- Holds four ink tanks on the moving carriage of a wall printer. Datum: middle of the box's underside; x away from the wall, y toward the mast's rear, z up, mm.
- Tanks: each 60 (x) × 32 (y), 101 high with cap, filled from above. Outlets, M10 with a nut below, at x −20, y ±17 and ±51; each tank's middle is 20 further along +x. A boss round the outlet, part of the 101, keeps the tank's body 3 above the floor, over the 2.2 high heads of the shelf's screws.
- Shelf below: x −2 to 32, M4 threads at x 15, y ±51.
- The wall side is closed by a separate plate, 140 × 115 and 1.52 thick, inner face at x −37.5.
- The level sensors' lead enters the −y side at x −10, z 102, through a grommet for a 9 hole.
- The mast's cap passes at y 73.
- Load: 0.6 kg, up to 32 N when the carriage starts.
- 300 a year, indoors.

Four tanks side by side take 134 mm, so I make the box 140 mm long. That leaves about 1.5 mm at each end inside and 3 mm to the passing cap. At 115 mm deep the rim stands 12 mm above the tank caps, which protects them and still lets a hand reach in from the open top.

32 N is little, so 1.52 mm 5052 sheet is enough. The floor and three walls are one laser-cut blank with three bends. The side toward the wall stays open for the separate plate, which is welded in, and the box is powder coated after that. The front wall is widened above its bend to close the corners.

The floor has four 10.4 mm holes for the outlets, which also hold the tanks once their nuts are on, and two 4.5 mm holes for the shelf's screws. The outlets lie clear of the shelf, so the nuts can be reached from below. The lead's 9 mm hole is near the rim, above the tanks' bodies.

The part in CadQuery (millimetres):

```python
"""Tank box."""

import cadquery as cq

SHEET, BEND_R = 1.52, 1.6  # the sheet's thickness, and the inside radius of its bends
BEND_OUT = SHEET + BEND_R
CLEAR = {3: 3.4, 4: 4.5, 5: 5.5, 6: 6.6, 8: 9}
TONGUE_X = (82, 116)
TANK_BOX, TANK_BOX_AT = (78, 140, 115), (84, -32, 90)
LEVEL_LEAD_AT = (-10, 102)
LEVEL_LEAD_HOLE = 9
SHELF_SCREW_Y = 51
TANK_Y = (-51, -17, 17, 51)
TANK_OUTLET_X = -20
TANK_OUTLET_D = 10
BOTH = (-1, 1)


def block(xs, ys, zs):
    """A box between two values on each axis."""
    size = [max(v) - min(v) for v in (xs, ys, zs)]
    return cq.Workplane("XY").box(*size, centered=False).translate((min(xs), min(ys), min(zs)))


def flange(width, leg, ears=0):
    """A square bend and its leg. The origin is the sharp outer corner; the bend runs along x, the panel lies toward -y and the leg rises along z. ears widen the leg to close a box's corners."""
    body = (
        cq.Workplane("YZ")
        .moveTo(-BEND_OUT - 0.5, 0)
        .lineTo(-BEND_OUT, 0)
        .tangentArcPoint((0, BEND_OUT), relative=False)
        .lineTo(0, leg)
        .lineTo(-SHEET, leg)
        .lineTo(-SHEET, BEND_OUT)
        .tangentArcPoint((-BEND_OUT, SHEET), relative=False)
        .lineTo(-BEND_OUT - 0.5, SHEET)
        .close()
        .extrude(width / 2, both=True)
    )
    if ears:
        body = body.union(block((-width / 2 - ears, width / 2 + ears), (-SHEET, 0), (BEND_OUT + 1, leg)))
    return body


SHELF_X = sum(TONGUE_X) / 2

(width, length, deep), back = TANK_BOX, SHEET - TANK_BOX[0] / 2
front = width / 2 - BEND_OUT

box = block((back, front), (BEND_OUT - length / 2, length / 2 - BEND_OUT), (0, SHEET))
box = box.union(
    flange(length - 2 * BEND_OUT - 2, deep, 2.3)
    .rotate((0, 0, 0), (0, 0, 1), -90)
    .translate((width / 2, 0, 0))
)

side = flange(front - 1 - back, deep)
for s in BOTH:
    box = box.union(
        side.rotate((0, 0, 0), (0, 0, 1), 0 if s > 0 else 180)
        .translate(((back + front - 1) / 2, s * length / 2, 0))
    )
    box = box.union(
        block((front - 1, front + 1.3), (s * length / 2, s * (length / 2 - SHEET)), (BEND_OUT + 1, deep))
    )

outlets = (
    cq.Workplane("XY")
    .pushPoints([(TANK_OUTLET_X, y) for y in TANK_Y])
    .circle((TANK_OUTLET_D + 0.4) / 2)
    .extrude(SHEET)
)
shelf_screws = (
    cq.Workplane("XY")
    .pushPoints([(SHELF_X - TANK_BOX_AT[0], s * SHELF_SCREW_Y) for s in BOTH])
    .circle(CLEAR[4] / 2)
    .extrude(SHEET)
)
level_lead = (
    cq.Workplane("XZ", origin=(LEVEL_LEAD_AT[0], -length / 2, LEVEL_LEAD_AT[1]))
    .circle(LEVEL_LEAD_HOLE / 2)
    .extrude(-SHEET)
)

result = box.cut(outlets).cut(shelf_screws).cut(level_lead)
```
